- Closes the opening through which a fitter reaches the shoulder screws of a robot arm. It must come off and go back without loose fasteners.
- Datum: the flat end face of the arm's opening, and its axis.
- Opening: 99 mm bore. A groove in it starts 7 mm below the face, 3.5 mm wide and 0.8 mm deep.
- The face is 107 mm across outside.
- A foam ring, 99 to 103.6 mm in diameter and 2 mm thick, lies on the face. It should be held at 1.35 mm.
- A 6 mm cable arches up under the middle of the cap, to 4.5 mm above the face. It leaves through the bore's side, toward the arm; just inside the bore its top lies 8.6 mm below the face.
- No load but the foam's push and a stray elbow.
- Dust and wet wiping, IP54; 600 a year.

No loose fasteners means the cap has to snap in, so it is a moulding, in ABS. It is a shallow lid 106 mm across, about 2.2 mm thick and crowned by 1.5 mm, hollow underneath for the cable.

Six fingers, 8 mm wide, reach 11.5 mm down from the rim, into the bore. That is 10.2 mm below the face, so a finger over the cable's way out would press on it by about 1.5 mm. The round bore doesn't set which way round the cap goes in, so an arrow sunk into the lid shows it: it points to the arm, and the cable then passes midway between two fingers. Half a finger and half the cable take (4 + 3) / 48 rad, or 8 of the 30 degrees between their middles, so the cap can be set by eye, up to 20 degrees out. Each finger ends in a barb that overlaps the bore by 0.6 mm and springs into the groove. The foam pushes the cap up against the barbs, and so holds it without rattle. With about 1.5 mm of thickness and 8.7 mm from the middle of the root's radius to the barb, the strain going in is 1.5 × 1.5 × 0.6 / 8.7² = 1.8 %, which ABS bears for occasional opening if the root is rounded. Left sharp, the corner between finger and rim might crack, as it is on the side that is stretched. So it has a radius of 0.5 mm; the foam gives way to it.

The barbs slope on their upper side as well, so that they let go when the rim is prised. The slope runs 0.7 mm across. At 0.4 mm of height, 60 degrees to the pull, it would lock from a friction of 0.4 / 0.7 = 0.57, and ABS on metal has 0.5 to 0.65. So it is 0.7 mm high, 45 degrees, and would lock only from 0.7 / 0.7 = 1. It meets the groove's edge 8.35 mm below the rim, which is 7 mm and the foam's 1.35 mm. For prising there is a notch under the rim, 10 mm wide and 1 mm high, right over one finger. It stops where the foam begins, so it opens no leak.

The part in build123d (millimetres):

```python
"""Shoulder cap."""

from dataclasses import dataclass
from build123d import *

FOAM_FITTED = 1.35
FLANGE = 4  # of the motor housing
SEAL_WIDTH = 4
WINDING_GAP = 1.5
PLATE, PLATE_RIM = 11, 2
BRAKE_HEIGHT = 15
BRAKE_HUB = 6
CLIP_PLAY = 0.1
MOTOR_RING, OUTPUT_RING, READER_BOARD, RING_GAP = 1.5, 4, 1.6, 0.5
HUB = 3
HUB_BOSS = 12
CLIP_ROOM = 2.5
TUBE_BEARING = 4
WEB = 7  # of each link, under the output screws
GAP = 0.5
GROMMET_WALL = 2
GROMMET_RIM = 1.2


@dataclass(frozen=True)
class Drive:
    name: str
    size: int  # of the strain wave gear
    gear_d: float  # outer ring of the crossed roller bearing
    gear_h: float
    outer_h: float
    race_d: float
    screw_circle: float
    screw: int
    screw_length: int
    out_d: float  # circular spline
    out_circle: float
    teeth_d: float
    wave_h: float
    ring_d: float  # the bright ring at the seam
    ring_h: float
    motor_d: float
    stack: float
    winding: float  # overhang at each end
    gap_d: float
    rotor_bore: float
    sleeve_d: float
    journal: float
    clip_groove: float
    clip_t: float
    clip_lug: float
    clip_b: float
    clip_gap: float
    shaft_bore: float
    lead_d: float  # the motor's three leads together
    brake_d: float
    waves: int  # of the preload washer

    bearing_d = property(lambda d: d.journal + 12)
    key_d = property(lambda d: d.journal - 2)  # the two seats with flats
    key_flats = property(lambda d: d.journal - 4.4)
    end_d = property(lambda d: d.journal - 5)
    hub_d = property(lambda d: d.out_d + 4)
    boss_d = property(lambda d: d.end_d + 16)
    brake_circle = property(lambda d: d.brake_d - 7)
    guide_d = property(lambda d: d.brake_d + 4)
    reader_d = property(lambda d: d.brake_d - 16)
    lead_radius = property(lambda d: d.motor_d / 2 - 3)
    stack_front = property(lambda d: -FLANGE - WINDING_GAP - d.winding)
    stack_back = property(lambda d: d.stack_front - d.stack)
    plate_front = property(lambda d: d.stack_back - d.winding - WINDING_GAP)
    plate_back = property(lambda d: d.plate_front - PLATE)
    sleeve_back = property(lambda d: d.plate_back + PLATE_RIM)
    radial_z = property(lambda d: (d.plate_front + d.sleeve_back) / 2)
    brake_back = property(lambda d: d.plate_back - BRAKE_HEIGHT)
    clip_width = property(lambda d: d.clip_t + CLIP_PLAY)
    brake_clip = property(lambda d: d.plate_back - BRAKE_HUB)
    shaft_back = property(lambda d: d.brake_back - MOTOR_RING)
    ring_front = property(lambda d: d.shaft_back - 2 * RING_GAP)
    reader_front = property(lambda d: d.ring_front - OUTPUT_RING - RING_GAP)
    reader_back = property(lambda d: d.reader_front - READER_BOARD)
    guide_back = property(lambda d: d.reader_back - TUBE_BEARING)
    grommet_front = property(lambda d: d.guide_back - GROMMET_RIM - RING_GAP)
    grommet_back = property(lambda d: d.grommet_front - GROMMET_WALL)
    wave_front = property(lambda d: d.gear_h - 0.5)
    seal_front = property(lambda d: d.gear_h + CLIP_ROOM + SEAL_WIDTH)
    boss_front = property(lambda d: d.gear_h + HUB_BOSS)
    skirt_z = property(lambda d: d.ring_h - FLANGE + GAP)  # where the next link begins
    pocket_z = property(lambda d: d.outer_h + d.screw + 1.5)
    web_z = property(lambda d: d.gear_h + HUB)
    web_top = property(lambda d: d.web_z + WEB)


LARGE = Drive("Shoulder", size=25, gear_d=110, gear_h=34, outer_h=22, race_d=92, screw_circle=102, screw=4, screw_length=35,
              out_d=85, out_circle=77, teeth_d=63.5, wave_h=10, ring_d=116, ring_h=18.5,
              motor_d=85, stack=20, winding=5.5, gap_d=63, rotor_bore=51, sleeve_d=93,
              journal=35, clip_groove=28.6, clip_t=1.5, clip_lug=5, clip_b=3.5, clip_gap=4.2, shaft_bore=24, lead_d=4.7, brake_d=72, waves=5)


@dataclass(frozen=True)
class Module:
    drive: Drive
    pitch: float  # centre to the two machined faces
    roll: float
    back: float  # centre to the cover's plane, along the barrel
    blend: float
    dome: float  # height and edge radius of the cover
    dome_edge: float
    cap_d: float  # black cap on the link that this module's pitch axis drives
    cap_y: float


SHOULDER = Module(LARGE, pitch=75, roll=124, back=33, blend=18, dome=32, dome_edge=16, cap_d=106, cap_y=140)
CAP_HEIGHT, CAP_EDGE, CAP_CROWN, CAP_WALL = 4.7, 4, 1.5, 2.2
CAP_LAND, CAP_LEDGE = 3.5, 1.2  # the gasket stands back from the rim by the ledge
CAP_NOTCH, CAP_NOTCH_HEIGHT = 10, 1  # for a blade, over one of the fingers
CAP_FINGERS, CAP_FINGER, CAP_SPIGOT, CAP_BEAD = 6, 8, 11.5, 0.6  # snap fingers: count, width, length, barb
CAP_GROOVE_AT = 7
CAP_ROOT = 0.5  # radius outside the fingers' roots, where they are stretched
CAP_ARROW = ((-44, 0), (-37, -4), (-37, 4))  # sunk into the lid; points to the arm, midway between two fingers
UP = (Align.CENTER, Align.CENTER, Align.MIN)


def mouth_d(m):
    return m.cap_d - 2 * CAP_LAND


def cap_outlines(m):
    """Half sections of a cap's outside and of the room under it; z = 0 lies on its gasket. The barbs' upper slope is 45 degrees, so that they let go when the rim is prised up at its notch; it meets the groove's edge at catch."""
    r, spigot, crown = m.cap_d / 2, mouth_d(m) / 2 - 0.1, CAP_HEIGHT + CAP_CROWN
    bead, catch = spigot + 0.1 + CAP_BEAD, -CAP_GROOVE_AT - FOAM_FITTED
    with BuildSketch(Plane.XZ) as outside:
        with BuildLine():
            Polyline((0, crown), (0, -CAP_SPIGOT), (spigot - 0.3, -CAP_SPIGOT), (bead, catch - 0.85), (bead, catch - 0.6),
                     (spigot, catch + 0.1), (spigot, 0), (r, 0), (r - 0.3, CAP_HEIGHT))
            TangentArc((0, crown), (r - 0.3, CAP_HEIGHT), tangent=(1, 0))
        make_face()
        fillet(outside.vertices().filter_by(lambda v: v.X > spigot and v.Y > 1), CAP_EDGE)
        fillet(outside.vertices().filter_by(lambda v: abs(v.X - spigot) < 0.01 and abs(v.Y) < 0.01), CAP_ROOT)
    with BuildSketch(Plane.XZ) as room:
        with BuildLine():
            Polyline((0, crown - CAP_WALL), (0, -CAP_SPIGOT), (spigot - 1.4, -CAP_SPIGOT), (spigot - 1.6, CAP_HEIGHT - CAP_WALL + 0.3))
            TangentArc((0, crown - CAP_WALL), (spigot - 1.6, CAP_HEIGHT - CAP_WALL + 0.3), tangent=(1, 0))
        make_face()
        fillet(room.vertices().filter_by(lambda v: v.X > 1 and v.Y > 1), 1)
    return outside.sketch, room.sketch


def cap_notch(m, length):
    """Under the rim and outside the gasket; it widens toward the outside."""
    with BuildPart() as slot:
        with BuildSketch(Plane.XZ.offset(m.cap_d / 2 - CAP_LEDGE)):
            Rectangle(CAP_NOTCH, 2 * CAP_NOTCH_HEIGHT)
        extrude(amount=length, taper=-1)
    return slot.part


m = SHOULDER

outside, room = cap_outlines(m)
with BuildPart() as lid_and_fingers:
    Cylinder(m.cap_d, 2 * CAP_HEIGHT, align=UP)
    with BuildSketch():
        with PolarLocations(mouth_d(m) / 2, CAP_FINGERS, 180 / CAP_FINGERS):
            Rectangle(CAP_FINGER, CAP_FINGER)
    extrude(amount=-CAP_SPIGOT - 1, taper=2)
with BuildPart() as cap:
    revolve(outside, Axis.Z)
    revolve(room, Axis.Z, mode=Mode.SUBTRACT)
    add(lid_and_fingers.part, mode=Mode.INTERSECT)
    add(cap_notch(m, 2 * CAP_LEDGE), mode=Mode.SUBTRACT)
    with BuildSketch(Plane.XY.offset(CAP_HEIGHT + 0.2)):  # the arrow's floor, 0.3 to 0.6 below the crown
        Polygon(*CAP_ARROW, align=None)
    extrude(amount=CAP_CROWN, mode=Mode.SUBTRACT)

result = cap.part
```
